At both ends of a motor's stator core, each of the twelve teeth needs a piece that keeps the coil off the iron and guides the wire while it is wound. That makes 144,000 a year.

Datum: the core's end face and the motor's axis. The tooth is 10 wide from radius 37 to 53 and spreads to a tip at the 35 mm bore radius. Behind it is a 2.5 mm hole at radius 56.5. Slot paper, 0.25 thick, stands 3 mm above the face along the tooth's sides. The coil is 10.6 wide inside, lies between radius 37.3 and 52.6, and builds up to 7.2 mm of 1.32 wire.

The rotor passes at radius 34.4. The housing's bore is 117, and 16 mm are free above the core. The winding runs at 400 V, is soaked in resin and may reach 150 °C.

The piece must stay stiff under winding tension and insulate at 150 °C, so I take PPS with 40% glass, injection moulded.

Two saddle walls carry the coil over the tooth's end. They stand 9.9 apart over their outsides, which fits between the slot papers. They are 4.5 high: 3 for the papers to lap, then a 1.5 radius on which the wire turns without a sharp bend. The window between them saves a thick lump that would sink and cool slowly.

A guide stands at each end of the saddle, 12 high; the coil's top comes to 4.5 + 7.2 = 11.7. The inner one starts at radius 35.3, clear of the rotor. The outer one is 24 wide and 1.5 thick.

A peg 3 mm long drops into the core's hole and places the piece until coil and resin hold it. Walls have 1° of draft.

The part in build123d (millimetres):

```python
"""Tooth insulator. Stands on a tooth's end, inside the liners' cuffs: two saddle walls round a window, and a guide on either side of the coil."""

import math
from build123d import *

DRAFT = 2
STATOR_BORE = 70
TEETH, TOOTH_W, TOOTH_NECK, SLOT_FLOOR, SLOT_BACK, SLOT_MOUTH, TIP_T, SLOT_R = 12, 10, 37, 53, 54.4, 3.8, 1.1, 0.5
TOOTH_STEP = 360 / TEETH
PEG_AT, PEG_HOLE, PEG_L = 56.5, 2.5, 3
CUFF_L = 3
CUFF_PLAY = 0.05
GUIDE_T, GUIDE_H, SADDLE_R = 1.5, 12, 1.5
SADDLE_H = CUFF_L + SADDLE_R
INNER_GUIDE_FROM, INNER_GUIDE_W, OUTER_GUIDE_W, INSULATOR_BACK, FOOT_W = 35.3, 12.6, 24, 58, 12


def tan(angle):
    return math.tan(math.radians(angle))


def polar(r, angle):
    return r * math.cos(math.radians(angle)), r * math.sin(math.radians(angle))


def turn(point, angle):
    """A point (x, y, ...) turned about the axis."""
    c, s = polar(1, angle)
    return (point[0] * c - point[1] * s, point[0] * s + point[1] * c, *point[2:])


def mirrored(points):
    """A whole outline from its half on one side of x."""
    return [*points, *[(p[0], -p[1], *p[2:]) for p in points[::-1]]]


def outline(points, plane=Plane.XY):
    """A closed outline through (x, y) or (x, y, corner radius)."""
    with BuildSketch(plane) as sketch:
        with BuildLine():
            Polyline(*[p[:2] for p in points], close=True)
        make_face()
        for x, y, radius in (p for p in points if len(p) > 2):
            fillet(sketch.vertices().sort_by_distance((x, y, 0))[0], radius)
    return sketch.sketch


def section(points):
    """Half a section through the axis, from (radius, z) or (radius, z, corner radius)."""
    return outline(points, Plane.XZ)


def cone(d, z0, z1, draft=DRAFT):
    """A drafted round that is d across at z1 and wider at z0."""
    root = d / 2 + abs(z1 - z0) * tan(draft)
    with BuildPart() as taper:
        revolve(section([(0, z0), (root, z0), (d / 2, z1), (0, z1)]), Axis.Z)
    return taper.part


def slot_outline(inset=0):
    """One winding slot about +x, open to the bore; with inset, the room inside a liner of that thickness."""
    half = TOOTH_STEP / 2
    neck, floor = (turn((x, TOOTH_W / 2 + inset), -half) for x in (TOOTH_NECK + inset / 2, SLOT_FLOOR - inset))
    side = [(STATOR_BORE / 2 - 2, -SLOT_MOUTH / 2 + inset), (STATOR_BORE / 2 + TIP_T + inset, -SLOT_MOUTH / 2 + inset), (*neck, SLOT_R), (*floor, SLOT_R)]
    c, s = polar(1, half)
    return mirrored([*side, (SLOT_BACK - inset, ((SLOT_BACK - inset) * c - SLOT_FLOOR + inset) / s)])


saddle, lean = TOOTH_W / 2 - CUFF_PLAY, SADDLE_H * tan(1)
inner, outer = TOOTH_NECK - GUIDE_T / 2, SLOT_FLOOR + CUFF_PLAY + GUIDE_T / 2
(x0, y0), neck, wing = turn(slot_outline()[1], TOOTH_STEP / 2), TOOTH_NECK - CUFF_PLAY, INNER_GUIDE_W / 2
back = neck + (x0 - TOOTH_NECK) * (wing - saddle) / (y0 - saddle) - CUFF_PLAY
tip = mirrored([(INNER_GUIDE_FROM, -wing / 2), (math.sqrt(INNER_GUIDE_FROM**2 - wing**2), -wing), (back, -wing), (neck, -saddle)])
with BuildPart() as insulator:
    for side in (-1, 1):
        wall = [(saddle, 0), (saddle - lean, SADDLE_H, SADDLE_R), (saddle - SADDLE_R - 0.3, SADDLE_H), (saddle - SADDLE_R - 0.3 - lean, 0)]
        extrude(outline([(side * p[0], *p[1:]) for p in wall], Plane.YZ.offset(inner)), outer - inner, dir=(1, 0, 0))
    extrude(outline(tip), GUIDE_H, dir=(0, 0, 1), taper=1)
    with BuildSketch():
        with Locations((outer, 0)):
            RectangleRounded(GUIDE_T, OUTER_GUIDE_W, 0.5)
    extrude(amount=GUIDE_H, taper=1)
    foot = [(outer, -FOOT_W / 2), (INSULATOR_BACK, -FOOT_W / 4, 1.5), (INSULATOR_BACK, FOOT_W / 4, 1.5), (outer, FOOT_W / 2)]
    extrude(outline(foot), GUIDE_T, dir=(0, 0, 1), taper=1)
    with Locations((PEG_AT, 0)):
        add(cone(PEG_HOLE - 0.3, 0, -PEG_L, 1))

result = insulator.part
```
